- Joins a drone's landing leg to its body, so that the leg comes off by hand.
- Datum: the mouth of the body's metal socket, z into it. The bore is 24.8 mm for 12 mm, then narrows from 23.5 to 22.6 mm at z 30.
- A key in the socket starts at z 14, 3.5 mm wide, and widens by 7 degrees a side going deeper. At +y it stands in to radius 8.2 at its start, and to 6.6 at z 27. It must set the skid's direction without play.
- Leg: carbon tube, 24 outside and 22 inside, ending at z -3.
- A screwed collar, 28.3 mm inside, pushes up at z -3 on anything wider than 24.7 mm.
- Load: 160 N upward at the skid, 245 mm from the mouth, with the leg 24.7 degrees from upright.
- Outdoors, wet. 40,000 a year.

Between tube and socket this piece carries the landing alone: 160 N x 101 mm = 16.2 N m. Just below the flange the section is 21.9 mm outside and 16.1 inside, so the stress is 16.2 N m / 736 mm³ = 22 MPa. Glass-filled nylon takes that, and moulding gives spigot, flange and slot in one shot.

A flange of 28 x 3 mm sits between the socket's mouth and the collar. The upper spigot has 0.05 mm of clearance a side at the mouth. The lower one is bonded 28 mm deep in the tube, and its taper is the mould's draft.

The slot has the key's 7 degrees a side and is open at the top. As the collar draws the plug in, the flanks close on the key. With a slot just as wide as the key, the flange would meet the mouth just when the flanks touch, so a slot 0.05 mm too wide would keep 0.05 mm of play, and the skid's direction wouldn't be sure. So the slot is 0.2 mm narrower than the key all along: the flanks grip with the flange still 0.2 / (2 x tan 7°) = 0.8 mm short of the mouth, and the play goes.

A tapered hole runs right through and keeps most walls near 3 mm, so that they cool evenly. The gate sits on a flat 0.8 mm inside the flange's rim, where its stub can't touch the collar.

The part in FreeCAD (millimetres):

```python
"""Leg plug."""

import math
import FreeCAD as App
import Part
from FreeCAD import Vector

TUBE_WALL = 1
STRUT_D = 24
PLUG_FLANGE = 3
PLUG_LENGTH = 27
PLUG_RIM, GATE_FLAT = 14, 0.8  # a flat on the flange keeps the gate's stub off the collar
LEG_BORE = 24.8
LEG_BORE_DEPTH = 12
LEG_KEY = 3.5
LEG_KEY_TAPER = 7
KEY_GRIP = 0.2  # the slot is narrower than the key by this, so that its flanks grip before the flange lands


def tan(angle):
    return math.tan(math.radians(angle))


def section(points, y=0):
    """A face through points of (x, z), square to y."""
    return Part.Face(Part.makePolygon([Vector(x, y, z) for x, z in points + points[:1]]))


def turned(*profile):
    """A profile of (radius, z) revolved about z."""
    return section(list(profile)).revolve(Vector(0, 0, 0), Vector(0, 0, 1), 360)


spigot, end = STRUT_D / 2 - TUBE_WALL - 0.03, -PLUG_FLANGE - 28
plug = turned((8.7, PLUG_LENGTH), (10.9, PLUG_LENGTH), (11.33, PLUG_LENGTH - 1), (11.6, LEG_BORE_DEPTH), (LEG_BORE / 2 - 0.16, LEG_BORE_DEPTH - 1.5), (LEG_BORE / 2 - 0.05, 0),
              (PLUG_RIM, 0), (PLUG_RIM, -PLUG_FLANGE), (spigot, -PLUG_FLANGE), (spigot - 0.28, end), (7.45, end))
gate = Part.makeBox(PLUG_RIM, 4 * PLUG_RIM, 3 * PLUG_FLANGE, Vector(PLUG_RIM - GATE_FLAT, -2 * PLUG_RIM, -2 * PLUG_FLANGE))

# the key's slot widens upwards and runs out through the top
height = PLUG_LENGTH - LEG_BORE_DEPTH
floor = LEG_BORE_DEPTH + 1
low = (LEG_KEY - KEY_GRIP) / 2 - tan(LEG_KEY_TAPER)
high = low + height * tan(LEG_KEY_TAPER)
slot = section([(-low, floor), (low, floor), (high, floor + height), (-high, floor + height)], 7).extrude(Vector(0, 7, 0))

result = plug.cut(gate).cut(slot)
Part.show(result)
```
